A scanner's cameras hang from the ends of a level bar, well outside the two uprights that hold it. One brace on each side must tie the bar back to its upright.

- Datum: the corner where the upright's outer face meets the top of the bar. x points outward along the bar, z up.
- The bar is a 50 mm square tube, and the upright a 40 mm square tube centred on it. Both are mild steel with 2 mm walls.
- The camera hangs at x = 305. The brace should land close to it.
- The upright's wall ends at z = 355.
- Load: about 300 N along the brace, from the camera's weight and hard stops.
- Two cables of 7 to 7.5 mm are tied along its front face.
- Ten a year, painted after welding.

The brace runs at 45 degrees, from x = 297 on the bar to z = 297 on the upright. That puts its foot 8 mm from the camera's line, so the bar hardly bends between them. Its upper edge meets the upright at z = 325, 30 mm below the end.

It is a 40 × 40 × 2 mm tube in S235. Its area is about 294 mm², so 300 N gives only 1 N/mm². The size comes from the joints: it is flush with the upright, it leaves 5 mm on each side of the 50 mm bar for the weld, and its flat front takes both cables.

Both ends are sawn at 45 degrees, 420 mm apart along the axis. One lies flat on the bar, the other against the upright.

The welds shut the tube at both ends. Without a vent, hot air can blow through the last bead as it closes, so a 6 mm hole is drilled in its underside, 50 mm up the axis from the foot, before it is welded.

CAD program (CadQuery, mm):

```python
"""Side brace, drawn along its own axis: the origin is the middle of its foot on the bar, z runs up to the upright, and +x is its upper side."""

import math
import cadquery as cq

STRUT = (40, 40, 2, 4)  # tube of uprights and braces: width, height, wall, corner radius
SIDE_BRACE = (325, 45)
VENT, VENT_UP = 6, 50  # lets the air out as the ends are welded: diameter, distance up the axis


def sawn_tube(stock, length, start=0, end=0):
    """A tube along z. Its ends cross the axis at 0 and at length, and rise toward +x by their mitres."""
    w, h, wall, r = stock
    over = w
    blank = cq.Workplane("XY", origin=(0, 0, -over))
    outside = blank.rect(w, h).extrude(length + 2 * over).edges("|Z").fillet(r)
    inside = (
        blank.rect(w - 2 * wall, h - 2 * wall)
        .extrude(length + 2 * over)
        .edges("|Z")
        .fillet(r - wall)
    )
    foot = over * math.tan(math.radians(start))
    head = over * math.tan(math.radians(end))
    between_cuts = (
        cq.Workplane("XZ")
        .polyline([(-over, -foot), (over, foot), (over, length + head), (-over, length - head)])
        .close()
        .extrude(h, both=True)
    )
    return outside.cut(inside).intersect(between_cuts)


def brace_cut(brace):
    """A brace from a level bar up to an upright: its length and its mitres."""
    rise, slope = brace[0] - STRUT[0] / 2 / math.cos(math.radians(brace[1])), brace[1]
    return rise / math.sin(math.radians(slope)), slope - 90, slope


vent = (
    cq.Workplane("YZ", origin=(-STRUT[0] / 2, 0, VENT_UP))
    .circle(VENT / 2)
    .extrude(2 * STRUT[2])  # through the underside only
)
side_brace = sawn_tube(STRUT, *brace_cut(SIDE_BRACE)).cut(vent)

result = side_brace
```
